Gear grease carries wear dust, and in this reducer it must be kept out of the roller bearing next to the gear. A ring-shaped seal does that, and also closes the bolted seam at its outer edge.

1. Datum: the front face of a thin steel diaphragm that turns with the output.
2. The seal turns with it, held in a recess of 92 mm bore. A steel shoulder, from radius 43 to 46, closes the recess 1.6 mm above the datum.
3. It runs against the flat, ground face of a fixed ring, 1.2 mm above the datum, which extends out to radius 41.7.
4. It must not touch the diaphragm inside radius 44, as that part flexes all the time.
5. Relative speed: 69 rpm at most, both ways.
6. Grease on both sides, 0 to 40 °C outside, no pressure.
7. 10,000 a year.

The space is 1.6 mm high, so this is a face lip on a clamped bead, moulded in one piece. NBR stands grease and this temperature, and the lip moves at only 2π × 0.041 × 69 / 60 = 0.30 m/s. Compression moulding suits a thin flat ring.

Only the outermost 1 mm is clamped. That bead is 2 mm high when free and is squeezed to 1.6 mm, which seals the seam. The web inside it is 1.4 mm thick and lies loose in the gap. If it were squeezed too, the rubber would push inward and turn the lip off its face.

The lip runs from radius 43 in to 41 and rises toward the fixed ring. Its edge stands 0.3 mm past the ring's face when free, and that is its grip. At 0.85 mm thick, the tip still clears the diaphragm by 0.35 mm once pressed back. The outside is 91.7 mm, so the seal drops into the recess by hand.

CAD program (OpenSCAD, mm):

```openscad
// Inner seal. Drawn free. The datum, the diaphragm's front face, is at z = 4.3,
// and +z points toward the fixed ring. Only its bead is clamped between the
// diaphragm's outer edge and the steel shoulder, so the lip's root keeps its
// shape and the lip presses on the fixed ring's face.

$fn = 360;

RIM_T = 3.3;
LEAD = 0.3;  // width of the slope from the web's front face down to the lip's root
ROLLER_PCD = 85;
RING_GAP = 1;  // between the rings' shoulders
INNER_REAR = 5.5;
OUTER_BORE = ROLLER_PCD + RING_GAP;
INNER_SEAL_ROOM = 1.6;
INNER_SEAL_SQUEEZE = 0.4;
INNER_SEAL_PLAY = 0.3;
LIP_D = 82;
LIP_T = 0.85;
LIP_GRIP = 0.3;
// on both faces of the lip seal, at its outer edge
BEAD_W = 1;
BEAD_H = 0.3;
FLEX_PILOT_D = 92;
FLEX_PILOT_L = 1;
DIAPHRAGM_FRONT = RIM_T + FLEX_PILOT_L;
INNER_SEAL_FLOOR = DIAPHRAGM_FRONT + INNER_SEAL_ROOM;

base = (FLEX_PILOT_D - INNER_SEAL_PLAY) / 2;
root = OUTER_BORE / 2;
tip = LIP_D / 2;
rear = DIAPHRAGM_FRONT - INNER_SEAL_SQUEEZE / 2;
front = INNER_SEAL_FLOOR + INNER_SEAL_SQUEEZE / 2;
bead = base - BEAD_W;
web_rear = rear + BEAD_H;
web_front = front - BEAD_H;
edge = INNER_REAR + LIP_GRIP;
crook = INNER_REAR - LIP_GRIP;

// Half section of the ring from its corners (radius, z).
module half_section() {
    polygon([
        [root, web_rear],
        [bead - BEAD_H, web_rear],
        [bead, rear],
        [base, rear],
        [base, front],
        [bead, front],
        [bead - BEAD_H, web_front],
        [root + LEAD, web_front],
        [root, crook],
        [tip, edge],
        [tip, edge - LIP_T]
    ]);
}

rotate_extrude() half_section();
```
